Design the lid for the tail of a gripper's motor tube, which is dry inside and works at 300 m under 3.0 MPa. Measured from the tube's mouth: the bore is 30 mm, flared to 31.2 mm over the first 1.6 mm, and a circuit board starts 23 mm in, with a turn of loose wires in front of it. Outside, the tube ends in a 39 mm collar. The arm's two halves close round that collar with a 39.6 mm groove, which leaves 3.2 mm of length behind the mouth for the lid. One lead enters through the lid's centre in an M10 fitting: 16 mm brim, 10 x 1.5 mm O-ring, and a 4 mm nut inside on an 18 mm shank threaded from 6 mm below the brim. The lid comes off for service. We make 80 a year.

Nothing needs to screw this lid down. At depth the sea pushes it in with 3.0 MPa x 707 mm², about 2.1 kN, and at the surface the arm's groove keeps it from coming out. So it is a plain plug turned from 6061 bar, with a 39 mm brim 3 mm thick that shares the groove with the tube's collar. The brim bears on the tube's end at about 5 MPa.

The spigot is 29.9 mm across and 7 mm long, just enough for one groove. Its root is 26.9 mm, which squeezes a 2 mm O-ring by 22%, and the tube's flare leads the ring in.

At 10 mm overall, the lid brings the nut onto the threaded part of the shank and still leaves 16 mm to the board, so the wires can lie in a turn round the shank. The lead's fitting passes a plain 10.2 mm hole, and its O-ring lies in a seat 13.6 mm across and 1.2 mm deep.

The model, in CadQuery:

```python
"""Motor lid. Shuts the tail of the motor tube, once the lead is plugged into the board just behind it.
z is the distance from the arm's shoulder joint: the lid's outer face is at 66 and the tube's mouth at 69, and +z runs into the tube."""

import cadquery as cq

LEAD_IN = 0.5
SPIGOT_PLAY = 0.1
SMALL_GROOVE_W = 2.65
PORT_HOLE = 10.2
PORT_SEAT_D = 13.6
PORT_SEAT_DEPTH = 1.2
GRIP_TAIL = 66
GRIP_BORE = 30
COLLAR_D = 39
LID_T, LID_BRIM, LID_SEAL = 10, 3, (GRIP_TAIL + 6.5, GRIP_BORE - 3.1)  # the groove's place and root
GRIP_MOUTH = GRIP_TAIL + LID_BRIM


rim, spigot, end = COLLAR_D / 2, (GRIP_BORE - SPIGOT_PLAY) / 2, GRIP_TAIL + LID_T
root, near, far = LID_SEAL[1] / 2, LID_SEAL[0] - SMALL_GROOVE_W / 2, LID_SEAL[0] + SMALL_GROOVE_W / 2
lid = (
    cq.Workplane("XZ")
    .polyline([(PORT_HOLE / 2, GRIP_TAIL), (rim - LEAD_IN, GRIP_TAIL), (rim, GRIP_TAIL + LEAD_IN), (rim, GRIP_MOUTH), (spigot, GRIP_MOUTH), (spigot, near), (root, near),
               (root, far), (spigot, far), (spigot, end - LEAD_IN), (spigot - LEAD_IN, end), (PORT_HOLE / 2, end)])
    .close()
    .revolve(360, (0, 0, 0), (0, 1, 0))
)
port_seat = cq.Workplane("XY", origin=(0, 0, GRIP_TAIL)).circle(PORT_SEAT_D / 2).extrude(PORT_SEAT_DEPTH)

result = lid.cut(port_seat)
```
